Fifty conical 15 ml tubes stand upright in this rack while a shaker carries their tips round a 3.6 mm circle at up to 2,500 rpm and a soft lid holds their caps still. Each tube is 120 mm long with a 16.9 mm body, a cap 22 mm across and 16 mm high, and a 22 mm cone that ends in a 3.5 mm tip; a half-full one weighs 14 g. The rack drops into a foam nest, 273 × 183 mm with 6.5 mm corner radii and 10 mm deep, which it must not rattle in, and it is lifted out by hand without tools. Cap tops may stand up to 150 mm above the nest's floor; the rack is washed, and 2,000 are made a year.

Each tube has to follow at its tip and lean freely above it, so the rack is a foam block, milled from slab, with a two-step hole for each tube.

The upper hole is 17.2 mm wide and 23.5 mm deep. At its mouth the leaning tube moves nearly 0.5 mm; the gap gives 0.15 mm, and the soft foam yields for the rest. Below it, a 6 mm socket, 8 mm deep, nips the cone, which is 8.2 mm wide there and spreads the foam by 1.1 mm a side. That carries the tip round without play.

Ten by five holes at 25.7 × 32 mm leave 3.7 and 10 mm between caps. The block is 45 mm high, with 13.5 mm of foam under the tips, so cap tops stand 133.5 mm above the nest's floor.

It measures 272 × 182 mm, 0.5 mm free on each side. Its corners have a radius of only 3 mm, so the nest's rounder corners pinch them by about 0.7 mm.

The part in build123d (millimetres):

```python
"""Rack."""

from build123d import *

RACK_L, RACK_W, RACK_T, RACK_R = 272, 182, 45, 3
WELL_D, WELL_LEAD, WELL_PITCH, WELLS = 17.2, 0.8, (25.7, 32), (10, 5)  # hole for the 15 ml conical tube
WELL_DEEP, TIP_HOLE = 23.5, 6
TUBE_IN = 31.5
WELL_PLACES = [((i - (WELLS[0] - 1) / 2) * WELL_PITCH[0], (j - (WELLS[1] - 1) / 2) * WELL_PITCH[1]) for j in range(WELLS[1]) for i in range(WELLS[0])]

with BuildPart() as rack:
    with BuildSketch():
        RectangleRounded(RACK_L, RACK_W, RACK_R)
    extrude(amount=RACK_T)
    with Locations(*[(x, y, RACK_T) for x, y in WELL_PLACES]):
        CounterSinkHole(WELL_D / 2, WELL_D / 2 + WELL_LEAD, WELL_DEEP, 90)
        Hole(TIP_HOLE / 2, TUBE_IN)

result = rack.part
```
